The output end of a 36 mm planetary gearbox needs a closing piece that carries the shaft's two bearings and bolts to a 2.5 mm plate with a 22.3 mm bore, through four M3 holes on a 31 mm circle. Measured from that mounting face, the flanged bearings (8 × 19 × 6, flange 22 × 1.5) end 3 mm outside it and begin at a shaft shoulder 11 mm inside; a steel ring with a recess 25 mm across and 2.1 mm deep starts 9 mm inside, a 21 mm carrier turns from 11.4 mm inward, and four M2.5 × 30 tie screws on a 29.5 mm circle, at 45° to the M3 holes, reach threads 30 to 35 mm inside. A wheel loads the shaft with 106 N at 34.5 mm outside the face, and 900 are made a year.

With the bearings only 8 mm apart, centre to centre, the outer one takes 106 × 42.5 / 8 = 560 N and the inner one 460 N. Any offset between their seats would tilt the shaft, so both lie in one through bore, cut in one holding together with the spigot. Aluminium 6061 is enough: 560 N on a seat of 19 × 3.9 mm, between the chamfers, is 7.6 MPa.

The outer seat is 18.99 mm, for a press fit, and the bearing's flange stops on the 1.5 mm pilot. The inner seat is 19.01 mm, with 0.1 mm free under the flange, so the two bearings don't fight over the shaft's position.

The tie screws' heads sink into counterbores 4.5 mm deep, clear of the mounting plate. A spigot of 24.95 × 1.5 mm centres the ring.

CAD program (build123d, mm):

```python
"""Front cap. The mounting face is z = 0. Both bearing seats lie in one through bore, and the bearings' flanges stop on its ends."""

from build123d import *

CLEARANCE = {2.5: 2.7, 3: 3.4, 4: 4.5}
EDGE = 0.3  # edge break and lead-in
GEARBOX_D = 36
CAP_L = 9
PILOT_D, PILOT_L = 22, 1.5  # the outer bearing's flange lies on its end
FACE_SCREWS, FACE_CIRCLE_D = 4, 31
OUTPUT_BEARING = (8, 19, 6)  # bore, outside, width
BEARING_FLANGE_D, BEARING_FLANGE_T = 22, 1.5
BEARING_GAP = 2
FIXED_SEAT_D, FLOATING_SEAT_D = OUTPUT_BEARING[1] - 0.01, OUTPUT_BEARING[1] + 0.01  # N7 for the outer bearing, H7 for the inner
BEARING_FLOAT = 0.1  # under the inner bearing's flange
RECESS_D = 25
SPIGOT_D, SPIGOT_L = RECESS_D - 0.05, 1.5
CAP_ROOM_D = BEARING_FLANGE_D + 0.5
TIE_SCREWS = 4
TIE_CIRCLE_D = 29.5
TIE_ANGLE = 45
TIE_HEAD_D, TIE_HEAD_DEPTH = 5, 4.5
NOSE_Z = PILOT_L + BEARING_FLANGE_T
SHOULDER_Z = NOSE_Z - 2 * OUTPUT_BEARING[2] - BEARING_GAP
CAP_FLOOR_Z = SHOULDER_Z + BEARING_FLANGE_T + BEARING_FLOAT


def half_section(*points):
    """The sketch that a turned piece is revolved from, through (diameter, z) points."""
    with BuildSketch(Plane.XZ) as section:
        with BuildLine():
            Polyline(*[(d / 2, z) for d, z in points], close=True)
        make_face()
    return section.sketch


rim, gap_z = -CAP_L - SPIGOT_L, SHOULDER_Z + OUTPUT_BEARING[2]
with BuildPart() as cap:
    revolve(half_section(
        (FIXED_SEAT_D + 2 * EDGE, PILOT_L), (PILOT_D - 2 * EDGE, PILOT_L), (PILOT_D, PILOT_L - EDGE), (PILOT_D, 0),
        (GEARBOX_D - 2 * EDGE, 0), (GEARBOX_D, -EDGE), (GEARBOX_D, -CAP_L), (SPIGOT_D, -CAP_L),
        (SPIGOT_D, rim + EDGE), (SPIGOT_D - 2 * EDGE, rim), (CAP_ROOM_D, rim), (CAP_ROOM_D, CAP_FLOOR_Z),
        (FLOATING_SEAT_D + 2 * EDGE, CAP_FLOOR_Z), (FLOATING_SEAT_D, CAP_FLOOR_Z + EDGE), (FLOATING_SEAT_D, gap_z + EDGE),
        (FIXED_SEAT_D, gap_z + BEARING_GAP - EDGE), (FIXED_SEAT_D, PILOT_L - EDGE)))
    with PolarLocations(FACE_CIRCLE_D / 2, FACE_SCREWS):
        Hole(3 / 2)
    with PolarLocations(TIE_CIRCLE_D / 2, TIE_SCREWS, TIE_ANGLE):
        CounterBoreHole(CLEARANCE[2.5] / 2, TIE_HEAD_D / 2, TIE_HEAD_DEPTH)

result = cap.part
```
